A small pinion drives the roll gear in a robot's wrist. Its motor's shaft must not carry the tooth load, so two cages, one each side, hold the pinion's bearings. 40 are needed a year, and one part should serve both sides.

Datum: pinion axis, middle of the teeth. The gear's axis lies 31 above.
- Pinion: 18 over the teeth, 7 wide. Bearings 12 × 18 × 4, inner faces 4.5 from the middle.
- Gear: 48 over the teeth, 7 wide, with a 40 mm hub on one side.
- Mounting plate: 9.5 from the middle, 4 mm dowels at (±15, 1), M3 at (±15, −6). A 42 mm bearing round the gear's axis stands 1 out of it.
- 14 N m at the gear, at peak. Greased, enclosed.

At the peak the teeth push with 14 / 0.023 / cos 20° = 648 N, so each cage takes about 325 N. Both have to hold the pinion exactly parallel to the gear, so the same two dowels run through both, and bearing seat and dowel holes are milled in one set-up.

Each cage is a 5 mm wall with two legs that meet the other cage's legs in the middle of the teeth. The legs stand 9.6 from the axis, 0.6 clear of the pinion.

Space is tightest toward the gear's hub. A 21 mm round end leaves 1.5 mm of metal round the bearing and 0.5 mm to the hub.

The bearing goes in from the inside against a thin lip, with 0.1 of float. A shallow relief clears the bearing that stands out of the plate. Toward the gear it thins the metal round the last 0.3 mm of the seat to 0.5 mm; the teeth push the pinion away from there. Only the front cage needs the relief, but both have it and so are the same part. 7075 suits the thin walls.

The model, in CadQuery:

```python
"""Pinion cage. Two of these meet with their legs at z = 0, in the middle of the teeth; the roll axis is its z."""

import cadquery as cq

THREADS = {2.5: (0.45, 2.05, 2.9), 3: (0.5, 2.5, 3.4), 4: (0.7, 3.3, 4.5), 5: (0.8, 4.2, 5.5), 6: (1, 5, 6.6), 8: (1.25, 6.8, 9), 14: (1.5, 12.5, 14.5)}
BEARINGS = {"686": (6, 13, 5), "688": (8, 16, 5), "608": (8, 22, 7), "6701": (12, 18, 4), "6702": (15, 21, 4), "6802": (15, 24, 5), "7902": (15, 28, 7), "6904": (20, 37, 9), "6806": (30, 42, 7), "6808": (40, 52, 7)}
GRIP = 0.01
END_FLOAT = 0.1  # of each of two bearings that face each other between shoulders
HOUSING_FRONT = 191
ROLL_BACK = 170
ROLL_TEETH = (46, 16)
ROLL_PINION = sum(ROLL_TEETH) / 2
ROLL_FACE = 7
ROLL_GEAR_HUB = 8
CAGE_MID, CAGE_T, CAGE_LEGS = ROLL_BACK + ROLL_GEAR_HUB + ROLL_FACE / 2, 5, (9.6, 20, -11, 5)  # the legs from the pinion's axis: x, x, y, y
CAGE_HALF, CAGE_SEAT = HOUSING_FRONT - CAGE_MID, BEARINGS["6701"][1] - GRIP
CAGE_DOWELS, CAGE_SCREWS = [[(s * 15, y - ROLL_PINION) for s in (-1, 1)] for y in (1, -6)]

inner, outer, low, top = CAGE_LEGS
low, top, floor = low - ROLL_PINION, top - ROLL_PINION, CAGE_HALF - CAGE_T

boss = cq.Workplane("XY").center(0, -ROLL_PINION).circle(21 / 2).extrude(CAGE_HALF)
cage = (
    cq.Workplane("XY")
    .center(0, (low + top) / 2)
    .rect(2 * outer, top - low)
    .extrude(CAGE_HALF)
    .edges("|Z")
    .fillet(2)
    .union(boss)
)

# the inside corners that a cutter of diameter 8 leaves
cage = (
    cage.edges("|Z")
    .edges(cq.selectors.BoxSelector((-inner - 1, top - 1, 0), (inner + 1, top + 1, CAGE_HALF)))
    .fillet(8 / 2 + 0.2)
)
cage = cage.cut(cq.Workplane("XY").box(2 * inner, 4 * ROLL_PINION, 2 * floor))

front = cq.Workplane("XY", origin=(0, 0, CAGE_HALF))
seat = cq.Workplane("XY", origin=(0, -ROLL_PINION, floor))
result = (
    cage.copyWorkplane(front)
    .circle((BEARINGS["6806"][1] + 1) / 2)
    .cutBlind(-1.2)  # the roll shaft's bearing stands out of the gear plate
    .copyWorkplane(seat)
    .circle(CAGE_SEAT / 2)
    .cutBlind(BEARINGS["6701"][2] + END_FLOAT)
    .copyWorkplane(front)
    .pushPoints([(0, -ROLL_PINION)])
    .hole(16)
    .copyWorkplane(front)
    .pushPoints(CAGE_DOWELS)
    .hole(4.02)
    .copyWorkplane(front)
    .pushPoints(CAGE_SCREWS)
    .hole(THREADS[3][2])
)
```
